This plate tops a robot's inner tower and carries the stage that pans its camera head. Datum: the pan axis and the plate's upper face; y is forward.

- Tower: two flanges underneath with M4 nuts at x ±79, y −100, −35 and 30. The tower's outer faces are 190 apart, and it runs from y −120 to 50.
- Pan housing, on top: spigot 41.9 mm, four 4.5 mm holes on a 54 mm circle at 45°.
- NEMA 17 motor, on top at y −55, shaft down: pilot 22 mm, M3 threads 31 apart. It drives the pan gear, and the mesh must be adjustable.
- Two M4 stop screws from below, at radius 38, 105° either side of forward. The gear's own stop head passes there, its top 5 mm below the datum face.
- Two antennas with M6 studs at x ±50, y −103; a 24 mm cable grommet at x 52, y −63.

A hand on the head brings 115 N down and 14 N m. Sixty a year, indoors.

Everything here is a hole in a flat plate, so I cut it by laser and then drill and tap it in a jig.

The gear's stop head settles the thickness. At 4 mm the plate clears it by 1 mm; at 5 mm they would touch. Aluminium 6061-T6 of 4 mm still gives an M4 thread more than five turns, so housing, stop screws and antennas need no nuts.

Strength is ample. Between screw rows 158 mm apart, 115 N gives 115 × 158/4 = 4.5 N m, and half of the 14 N m adds 7. Across the holes for housing and motor the section is 105 × 4²/6 = 280 mm³, so the stress is about 41 MPa.

The housing's hole is 42.2 mm, 0.3 mm over its spigot: it places the pan axis within 0.15 mm, and the four screws then hold it there. The motor's is 22.5 mm with 3.4 mm screw holes: this play lets the fitter set the backlash. The gear, 90 mm across, covers the motor's front two screws. So the fitter leaves these just snug, sets the mesh and tightens the rear two with the gear on, then takes the gear off to tighten the front two. The outline, 190 × 170 mm, ends flush with the tower.

The part in CadQuery (millimetres):

```python
"""Neck deck. The pan axis stands at x 0, y -105; the underside lies at z 0 and the upper face at z 4."""

import math
import cadquery as cq

NECK_Y = -105
TOWER_X = 95
TOWER_Y = -140
TOWER_HEAD = 170
DECK_SCREW_X = 79
DECK_SCREWS_Y = (-65, 0, 65)
DECK_T = 4
ANTENNAS = [(50, -208), (-50, -208)]
MODULE = 1
WHEEL_TEETH = 88
PINION_TEETH = 22
GEAR_CENTRES = MODULE * (WHEEL_TEETH + PINION_TEETH) / 2
PAN_SPIGOT = 42
PAN_PCD = 54
STOP_R, STOP_ANGLE = 38, 105  # the heads of the stop screws meet at 94 degrees
NEMA_PITCH = 31
NEMA_PILOT = 22
DECK_HOLE = 24
CLEAR = {3: 3.4, 4: 4.5, 5: 5.5, 8: 9}  # clearance holes, ISO 273


def both_sides(half):
    """Corners of a symmetric outline from those of its right half."""
    return [*half, *((-p[0], *p[1:]) for p in half[::-1] if p[0])]


SIDES = (1, -1)


def grid(centre, x_pitch, y_pitch):
    """The corners of a rectangle of holes; a pair if one pitch is 0."""
    return [(centre[0] + x, centre[1] + y) for x in sorted({-x_pitch / 2, x_pitch / 2}) for y in sorted({-y_pitch / 2, y_pitch / 2})]


def polar(radius, count, start=0, centre=(0, 0)):
    angles = (math.radians(start + 360 * k / count) for k in range(count))
    return [(centre[0] + radius * math.cos(a), centre[1] + radius * math.sin(a)) for a in angles]


DECK_SCREWS = [(s * DECK_SCREW_X, TOWER_Y + y) for s in SIDES for y in DECK_SCREWS_Y]
PAN_MOTOR_Y = NECK_Y - GEAR_CENTRES
PAN_SCREWS, PAN_MOTOR_SCREWS = polar(PAN_PCD / 2, 4, 45, (0, NECK_Y)), grid((0, PAN_MOTOR_Y), NEMA_PITCH, NEMA_PITCH)
STOP_SCREWS = both_sides([(STOP_R * math.sin(math.radians(STOP_ANGLE)), NECK_Y + STOP_R * math.cos(math.radians(STOP_ANGLE)))])
DECK_LEADS = (52, PAN_MOTOR_Y - 8)
DECK_TAPS = {4: [*PAN_SCREWS, *STOP_SCREWS], 6: ANTENNAS}


def deck_blank():
    blank = (
        cq.Workplane("XY")
        .center(0, TOWER_Y)
        .rect(2 * TOWER_X, TOWER_HEAD)
        .extrude(DECK_T)
        .edges("|Z")
        .fillet(6)
    )
    # the motor's play in its hole sets the gears' backlash
    for d, places in ((PAN_SPIGOT + 0.2, [(0, NECK_Y)]), (NEMA_PILOT + 0.5, [(0, PAN_MOTOR_Y)]), (CLEAR[4], DECK_SCREWS), (DECK_HOLE, [DECK_LEADS])):
        blank = blank.faces(">Z").workplane(origin=(0, 0, 0)).pushPoints(places).hole(d)
    return blank


deck = deck_blank()
for d, places in (*DECK_TAPS.items(), (CLEAR[3], PAN_MOTOR_SCREWS)):
    deck = deck.faces(">Z").workplane(origin=(0, 0, 0)).pushPoints(places).hole(d)

result = deck
```
